Design the turning body of a driven cart wheel, between its gears and its tyre. All sizes are from the wheel's axis and mid-plane. Three planet gears turn it from inside: 36 teeth, module 2.5, 20°, 40 wide, on axes 67.5 out. They stand in a carrier 210 across, over which the body must slide. The tyre has a steel band of 290 bore, 150 wide, and is pressed on. A cover closes each side and carries a wheel bearing. Its spigot, for a bore of 244, reaches in from 60 to 48 off the mid-plane; its flange of 288 is held by eight M8 screws on a circle of 266. The gears run in grease. Peak torque is 1,300 N m. The wheel rolls with up to 42 kN and must stand under 70 kN. We make 120 a year.

The planets fix the gear: a pitch radius of 67.5 + 45 = 112.5 means 90 inner teeth. I make gear and rim one piece, so no joint between them has to pass the 1,300 N m. It is turned from 42CrMo4 tube and the teeth are shaped.

The teeth are 40 wide. Beyond them the bore opens to 244, which gives the shaping cutter a free run-out and is also the covers' seat. The tooth tips stand at 220, so the 210 carrier passes through. Each planet pushes with 1,300 / 0.1125 / 3 = 3.9 kN, and 29.5 mm of steel lies behind the tooth roots.

The body is 120 wide, so the covers' flanges fit beneath the 150 tyre. The rim is turned to 290.35, which gives the band 0.35 of press fit, with a lead-in at both edges. This fit passes the torque on to the tyre: that takes 1,300 / 0.145 = 9 kN of grip, and a steel band 8 thick presses with some 10 N/mm², which gives over 100 kN at a friction of 0.1. At the faces the wall is 23 thick, enough for eight blind M8 threads a side.

CAD program (build123d, mm):

```python
"""Wheel core. The rim is the ring gear; it runs in grease."""

from math import acos, cos, degrees, pi, radians, sin, tan
from build123d import *

PITCH = {3: 0.5, 4: 0.7, 5: 0.8, 6: 1, 8: 1.25, 10: 1.5, 12: 1.75, 16: 2, 20: 2.5}
CORE = {3: 2.5, 4: 3.3, 5: 4.2, 6: 5, 8: 6.8, 10: 8.5, 12: 10.2, 16: 14, 20: 17.5}
LEAD_IN = 1  # chamfer on spigots, bores and shaft ends
TYRE_FIT = 0.35
RIM_D = 290
RIM_W = 120
RIM_BORE = 244
HUB_M, SUN_Z, PLANET_Z, GEAR_W, BACKLASH = 2.5, 18, 36, 40, 0.12
ANNULUS_Z = SUN_Z + 2 * PLANET_Z
COVER_CIRCLE = 266
COVER_TAP = 17
DOWN = (Align.CENTER, Align.CENTER, Align.MAX)


def polar(r, angle):
    return r * cos(radians(angle)), r * sin(radians(angle))


def circle_of(d, count, start=0, about=(0, 0)):
    return [(about[0] + x, about[1] + y) for x, y in (polar(d / 2, start + 360 * i / count) for i in range(count))]


def half_section(points):
    """The half section (radius, z) of a round piece."""
    with BuildSketch(Plane.XZ) as section:
        Polygon(*points, align=None)
    return section.sketch


def holes(points, d, depth, face=Location(), z=0):
    """Holes that go down from height z on a face."""
    with Locations(*[face * Pos(x, y, z) for x, y in points]):
        Cylinder(d / 2, depth, align=DOWN, mode=Mode.SUBTRACT)


def blind_threads(points, size, depth, face=Location(), z=0):
    holes(points, size, depth, face, z)
    holes(points, CORE[size], depth + 3 * PITCH[size], face, z)


def tooth_flank(module, teeth, backlash, inner, outer, count=5):
    """(radius, half angle of the tooth) along a 20 degree involute, from the inner radius to the outer."""
    pitch = module * teeth / 2
    base = pitch * cos(radians(20))
    involute = lambda r: tan(acos(base / r)) - acos(base / r)
    start = max(inner, base)
    radii = [start + (outer - start) * (i / (count - 1)) ** 1.5 for i in range(count)]
    return [(r, degrees((pi * module - 2 * backlash) / 4 / pitch + involute(pitch) - involute(r))) for r in radii]


def gear_outline(module, teeth, backlash, z, internal=False):
    """Spur teeth with one tooth on +x; for an internal gear, the room inside its teeth."""
    pitch = module * teeth / 2
    inner, outer = (pitch - module, pitch + 1.25 * module) if internal else (pitch - 1.25 * module, pitch + module)
    hobbed = [] if internal else [(inner, 0.2 * module), (inner + 0.17 * module, 0.47 * module)]  # the rounded root: radius, half the gap
    flank = tooth_flank(module, teeth, -backlash if internal else backlash, inner + 0.3 * module * len(hobbed), outer, 5 if teeth < 50 else 3)
    step = 360 / teeth
    flank = [(r, step / 2 - degrees(gap / r)) for r, gap in hobbed] + flank
    with BuildSketch(Plane.XY.offset(z)) as outline:
        with BuildLine():
            for i in range(teeth):
                mid = (i + internal / 2) * step
                for side in (-1, 1):
                    points = [polar(r, mid + side * a) for r, a in flank]
                    for k in range(0, len(points) - 1, 2):
                        ThreePointArc(*points[k:k + 3])
                ThreePointArc(*(polar(outer, mid + s * flank[-1][1]) for s in (-1, 0, 1)))
                ThreePointArc(*(polar(inner, mid + a) for a in (flank[0][1], step / 2, step - flank[0][1])))
        make_face()
    return outline.sketch


def mirrored(half):
    """A profile that is symmetric about z = 0, from its upper half."""
    return half + [(r, -z) for r, z in reversed(half)]


COVER_SCREWS = circle_of(COVER_CIRCLE, 8)
C = LEAD_IN
WHEEL_CORE = mirrored([(HUB_M * (ANNULUS_Z - 2) / 2, GEAR_W / 2), (RIM_BORE / 2, GEAR_W / 2), (RIM_BORE / 2, RIM_W / 2 - 2), (RIM_BORE / 2 + C, RIM_W / 2),
                       ((RIM_D + TYRE_FIT) / 2 - C, RIM_W / 2), ((RIM_D + TYRE_FIT) / 2, RIM_W / 2 - 3)])

with BuildPart() as core:
    revolve(half_section([(r - (r < RIM_BORE / 2), z) for r, z in WHEEL_CORE]), Axis.Z)
    extrude(gear_outline(HUB_M, ANNULUS_Z, BACKLASH, -GEAR_W / 2, internal=True), GEAR_W, dir=(0, 0, 1), mode=Mode.SUBTRACT)
    for face in (Location(), Rot(180, 0, 0)):
        blind_threads(COVER_SCREWS, 8, COVER_TAP, face, RIM_W / 2)

result = core.part
```
